On the right of a delivery robot's cabinet sits a pod that holds a status lamp and the sensor that finds stairs. Design its housing; 2,000 a year.

Origin: robot axis at floor level; x right, front is -y; mm.
- The cabinet's face lies near x = 205 there. Two 4.5 holes in flat seats at x = 221, (y,z) = (-45,795) and (-15,822), take screws from inside the cabinet.
- The sensor, 16 × 14 × 6, sticks onto a flat. It must look forward and 40° down in the plane x = 219, and leave through the front 792 up; a wrong angle means a late stop.
- A dark window, 19 × 46 × 1.5, covers that exit.
- A domed lens, 51 across, should show from front, side and above. Its light board is on the cabinet at (y,z) = (-30,858).

The robot turns within a radius of 280. Guests will brush against it.

The sensor's angle decides how far ahead a stair is seen, so I mould its seat into the housing and leave nothing to adjust. A rib on the outer wall, 1.6 mm thick at its tip, leans against the front wall at 40°. The sensor sticks to it and looks out through a 14 mm hole behind the window.

The housing is ABS, 3 mm thick, with its outer wall at x = 240 and its front at y = -86. Its outer edges are rounded by 5 mm, and it stays about 254 mm from the axis. Above z = 842 it slopes inward at 58° to the level, which turns the lens outward and up. An oval opening of 38 × 30 mm lets the light through to it. The 5 mm rounding runs on along the slope's front and rear edges: left sharp, the rear one would be nearly square, at 92°, and both could catch the clothes of guests who brush past. To lead the rounding over the bend between outer wall and slope, I round that bend by 12 mm; it ends 4 mm short of the lens.

Two bosses end on the cabinet's seats and take 4.2 mm tapping screws. The inner edge follows the cabinet's face with a 0.2 mm gap. It leaves the mould sideways; only the sensor's hole needs a slide.

CAD program (build123d, mm):

```python
"""Ear right."""

import functools
import math
from build123d import *

WALL = 3
DRAFT = math.tan(math.radians(1))
SLIGHT_DRAFT = math.tan(math.radians(0.6))
BOSS_D, PILOT_D = 8.2, 3.3  # for 4.2 tapping screws
CORNER_R = 35
CABINET = [
    (280, 241, 241, 241, 148, 144, 146, 146),
    (330, 241, 241, 241, 148, 144, 146, 146),
    (360, 232, 238, 236, 150.5, 145, 146, 146),
    (400, 214, 231, 226, 150, 145, 146, 147),
    (440, 204, 224, 217, 150, 145, 145, 148),
    (500, 203, 213, 209, 150, 145, 145, 148),
    (560, 203, 201, 207, 150, 145, 145, 148),
    (600, 203, 195, 207, 150, 145, 145, 148),
    (650, 203, 195, 207, 150, 145, 145, 148),
    (700, 203, 197, 207, 150, 145, 146, 148),
    (770, 203, 202, 207, 151, 145, 150, 146),
    (860, 203, 208, 207, 152, 144.5, 157, 141),
    (1010, 203, 212, 207, 153, 144, 164, 135),
]
SENSOR_D = 14
EAR_X, EAR_Y, EAR_Z, EAR_KNEE, EAR_SLOPE = 240, (-86, 8), 768, 842, 58
EAR_WINDOW_AT = (219, 803)
CLIFF_SENSOR, CLIFF_TILT, CLIFF_Z, CLIFF_BACK, CLIFF_RIB_T = (16, 14, 6), 40, 792.5, 19, 1.6
LAMP_Y = -36
LAMP_UP = 33
EAR_SCREWS, EAR_SEAT = [(-45, 795), (-15, 822)], 221
FRONT = (0, -1, 0)
BACK = (0, 1, 0)
RIGHT = (1, 0, 0)


def facing(at, way, x_dir=None):
    """The place at a point, with its z along way."""
    return Plane(at, x_dir=x_dir or (BACK if abs(way[0]) == 1 else RIGHT), z_dir=way).location


def turned(*points):
    """A round solid about z from the points (r, z) of its section."""
    with BuildPart() as part:
        with BuildSketch(Plane.XZ):
            Polygon(*points, align=None)
        revolve(axis=Axis.Z)
    return part.part


def boss(at, way, length=60):
    """A drafted screw boss whose end is at a point; it runs along way into the wall."""
    r, bore, taper = BOSS_D / 2, PILOT_D / 2, length * SLIGHT_DRAFT
    return facing(at, way) * turned((bore + 0.5, 0), (r, 0), (r + taper, length), (bore - taper, length), (bore, 0.5))


def pin(at, way, d, length=80):
    """A plain hole's room, to both sides of a point."""
    return facing(at, way) * turned((0, -length / 2), (d / 2, -length / 2), (d / 2, length / 2), (0, length / 2))


def row_at(z):
    """The cabinet's sizes at a height, on curves that pass through its rows and never overshoot them."""

    def rate(i, c):
        a, b = CABINET[max(0, min(i, len(CABINET) - 2)) :][:2]
        return (b[c] - a[c]) / (b[0] - a[0])

    def slope(i, c):
        p, q = rate(i - 1, c), rate(i, c)
        return 2 * p * q / (p + q) if p * q > 0 else 0

    k = max(0, min(len(CABINET) - 2, sum(row[0] <= z for row in CABINET) - 1))
    a, b = CABINET[k : k + 2]
    h = b[0] - a[0]
    t = (z - a[0]) / h
    return [(1 + 2 * t) * (1 - t) ** 2 * a[c] + t * (1 - t) ** 2 * h * slope(k, c) + t * t * (3 - 2 * t) * b[c] + t * t * (t - 1) * h * slope(k + 1, c) for c in range(1, 8)]


def centre_of(a, b, c):
    """The centre of the arc through three points, each a complex number."""
    w = (c - a) / (b - a)
    return a + (b - a) * (w - abs(w) ** 2) / (2j * w.imag)


def radius_at(z, angle, depth=0.0):
    """How far the skin lies from the robot's axis. A section is a front, two side and a rear arc with rounded corners."""
    front, half, back, fx, fy, bx, by = row_at(z)
    f, b, r = complex(fx, -fy), complex(bx, by), CORNER_R - depth
    way = complex(abs(math.cos(math.radians(angle))), math.sin(math.radians(angle)))
    fore, side, aft = centre_of(-f.conjugate(), (CORNER_R - front) * 1j, f), centre_of(f, half - CORNER_R, b), centre_of(b, (back - CORNER_R) * 1j, -b.conjugate())
    arcs = [(fore, abs(f - fore) + r), (f, r), (side, abs(f - side) + r), (b, r), (aft, abs(b - aft) + r)]
    ends = [p + (p - c) / abs(p - c) * r for p, c in ((f, fore), (f, side), (b, side), (b, aft))]
    centre, radius = arcs[sum(end.imag / abs(end) < way.imag for end in ends)]
    return (centre / way).real + math.sqrt(radius**2 - (centre / way).imag ** 2)


def section(z, radius):
    """A closed level curve through radius(angle)."""
    quarter = (0, 14, 26, 33, 37, 41, 45, 49, 53, 57, 64, 76)
    halves = [[start + q + a for q in (0, 90) for a in quarter] + [start + 180] for start in (0, 180)]
    return Wire([Edge.make_spline([Vector(radius(a), 0, z).rotate(Axis.Z, a) for a in half], parameters=half) for half in halves])


@functools.cache
def skin(depth=0.0):
    """The cabinet as one solid, depth under its outer face."""
    return Solid.make_loft([section(z, lambda a: radius_at(z, a, depth)) for z in range(290, 1000, 26)])


def on_slope(up, out=0.0):
    """A point on the ear's slope, up from its knee and out from its face."""
    c, s = math.cos(math.radians(EAR_SLOPE)), math.sin(math.radians(EAR_SLOPE))
    return EAR_X - up * c + out * s, LAMP_Y, EAR_KNEE + up * s + out * c


def ear_form(depth):
    """A pod that widens toward the shell, with its top sloping in and its upper front corner cut back."""
    with BuildPart() as part:
        for x in (EAR_X - depth, 190):
            grow = (EAR_X - x) * 2 * DRAFT - depth
            front, back, low, high = EAR_Y[0] - grow, EAR_Y[1] + grow, EAR_Z - grow, 904 + grow
            with BuildSketch(Plane.YZ.offset(x)) as outline:
                Polygon((front, low), (back, low), (back, high), (front + 28, high), (front, EAR_KNEE), align=None)
                fillet(outline.vertices().group_by(Axis.Y)[1], 30 + grow)  # the bend in its front, at the knee
                fillet(outline.vertices().group_by(Axis.Y)[0], 12 + grow)
                fillet(outline.vertices().group_by(Axis.Y)[-1], 24 + grow)
        loft(ruled=True)
        split(bisect_by=Plane(on_slope(0, -depth), z_dir=Vector(on_slope(0, 1)) - Vector(on_slope(0))), keep=Keep.BOTTOM)
        knee = part.faces().sort_by(Axis.X)[-1].edges().sort_by(Axis.Z)[-1]
        fillet(knee, 12 - depth)  # leads the outer edges' rounding on round the slope
        outer = part.faces().sort_by(Axis.X)[-1]
        fillet(outer.edges().sort_by(Axis.Z)[:-1], 5 - depth)
    return part.part


def ear_face(sunk=0.0, z=EAR_WINDOW_AT[1]):
    """A point on the middle line of the ear's window, or behind it."""
    x = EAR_WINDOW_AT[0]
    return x, EAR_Y[0] - (EAR_X - x) * 2 * DRAFT + sunk, z


def cliff_seat():
    """The place of the cliff sensor on the drafted rib in the ear; it looks along z, through the hole behind the window."""
    look = Vector(FRONT).rotate(Axis.X, CLIFF_TILT)
    return facing(Vector(ear_face(0, CLIFF_Z)) - look * CLIFF_BACK, look, RIGHT) * Rot(0, -math.degrees(SLIGHT_DRAFT), 0)


def cliff_rib():
    """Stands on the ear's outer wall, and leans against its front."""
    tip, root = -CLIFF_SENSOR[0] / 2, EAR_X - WALL / 2 - EAR_WINDOW_AT[0]
    with BuildPart() as part:
        for x in (tip, root):
            grow = 2 * (x - tip) * SLIGHT_DRAFT
            low, back = -CLIFF_SENSOR[1] / 2 - grow, -CLIFF_RIB_T - grow
            with BuildSketch(Plane.YZ.offset(x)):
                Polygon((low, 0), (low, back), (2 * CLIFF_SENSOR[1], back), (2 * CLIFF_SENSOR[1], 0), align=None)
        loft(ruled=True)
    return cliff_seat() * part.part


@functools.cache
def make_ear_right():
    with BuildPart() as part:
        add(ear_form(0))
        add(ear_form(WALL).cut(cliff_rib(), *[boss((EAR_SEAT, y, z), RIGHT) for y, z in EAR_SCREWS]), mode=Mode.SUBTRACT)
        add(skin(-0.2), mode=Mode.SUBTRACT)
        with BuildSketch(Plane.YZ.offset(205)):
            with Locations(on_slope(LAMP_UP)[1:]):
                Ellipse(19, 15)
        extrude(amount=40, mode=Mode.SUBTRACT)
        add(pin(ear_face(0, CLIFF_Z), FRONT, SENSOR_D, 10), mode=Mode.SUBTRACT)
    return part.part


result = make_ear_right()
```
